The last part of the robot arm carries the customer's tool. Take the tool face as z = 0, with z outward, and angles about the axis.

Tool side, to ISO 9409-1-31.5-4-M5: a 20 H7 pilot, four M5 threads on a 31.5 circle at 45°, 135° and so on, and a 5 H7 dowel hole on that circle at 0°.

Gearhead side: its output, 40 mm across, has its face at z = −8. It has three M4 threads, 6 deep, on a 31.5 circle at 90°, 180° and 270°, and a hole for a 3 mm dowel at 22.5°. Fixed screw heads lie below z = −14.

To zero the axis, a 4 mm key is laid along the rim at 90°, with its inner face 21.5 mm from the axis.

Peak torque is 18 N m; the tool and load weigh 5 kg. Tools are changed often. 1,000 a year.

Frequent tool changes wear threads, and only 8 mm lies between the two faces. Steel C45 keeps M5 threads sound at that depth. The part is turned and nickel-plated against rust.

It is 46 across and 12 thick. The extra 4 mm form a rim round the 40 mm output, which centres the flange and stays 2 mm clear of the fixed screw heads. This recess and the 20 mm pilot are bored in one chucking, so the tool runs true to the axis.

The three M4 screws sit in counterbores 4.5 deep, below the tool face. At 5 kN each they hold 3 × 5,000 × 0.15 × 0.01575 = 35 N m by friction, about twice the peak. The 3 mm dowel hole sets the angle. It lies midway between the 5 mm dowel hole and an M5 thread, with 2.1 mm of steel on each side.

A slot 4 wide and 1.5 deep in the rim takes the zeroing key. It stops 3 mm short of the tool face.

The part in FreeCAD (millimetres):

```python
"""Tool flange."""

import math
import FreeCAD as App
import Part
from FreeCAD import Vector


def ring(pcd, count, start=0):
    """Points evenly spaced on a bolt circle about Z."""
    turns = [math.radians(start + 360 * k / count) for k in range(count)]
    return [Vector(math.cos(t), math.sin(t), 0) * (pcd / 2) for t in turns]


WRIST_L = 83
LEAD = 0.5  # lead-in chamfer
CLEAR = {3: 3.4, 4: 4.5, 5: 5.5, 6: 6.6}
DOWEL_D = 5
ZERO_D = 4  # width of the key that zeroes the axis
J6_OUT = 40
J6_OUT_H = 23
WRIST_NOSE = 52
FLANGE_D, FLANGE_T, FLANGE_PCD, FLANGE_PILOT, FLANGE_M = 46, 12, 31.5, 20, 5  # ISO 9409-1-31.5-4-M5
FLANGE_GRIP = WRIST_L - WRIST_NOSE - J6_OUT_H


def turned(*points):
    """A body of revolution about z from its (radius, z) corners."""
    corners = [Vector(r, 0, z) for r, z in points]
    half = Part.Face(Part.makePolygon(corners + corners[:1]))
    return half.revolve(Vector(0, 0, 0), Vector(0, 0, 1), 360)


def drill(points, d, bottom):
    """Round holes from the tool face down to z = bottom."""
    return [Part.makeCylinder(d / 2, -bottom, p + Vector(0, 0, bottom)) for p in points]


# origin on the tool face
r, pilot, output = FLANGE_D / 2, FLANGE_PILOT / 2, J6_OUT / 2
flange = turned(
    (pilot, -FLANGE_GRIP),
    (pilot, -LEAD),
    (pilot + LEAD, 0),
    (r - LEAD, 0),
    (r, -LEAD),
    (r, LEAD - FLANGE_T),
    (r - LEAD, -FLANGE_T),
    (output + LEAD, -FLANGE_T),
    (output, LEAD - FLANGE_T),
    (output, -FLANGE_GRIP),
)

# J6 zero slot
slot = Part.makeBox(ZERO_D, 2, 12, Vector(-ZERO_D / 2, r - 1.5, 3 - FLANGE_T - 6))
slot = slot.makeFillet(1.5, [e for e in slot.Edges if e.BoundBox.YLength > 1])

screws = ring(FLANGE_PCD, 4)[1:]
rooms = [slot]
rooms += drill(ring(FLANGE_PCD, 4, 45), FLANGE_M, -FLANGE_T)  # tool screws
rooms += drill(ring(FLANGE_PCD, 1), DOWEL_D, -FLANGE_T)  # dowel
rooms += drill(ring(FLANGE_PCD, 1, 22.5), 3, -FLANGE_T)  # gearhead dowel
rooms += drill(screws, CLEAR[4], -FLANGE_T)  # gearhead screws
rooms += drill(screws, 7.5, -4.5)  # counterbores
for room in rooms:
    flange = flange.cut(room)

result = flange.removeSplitter()
Part.show(result)
```
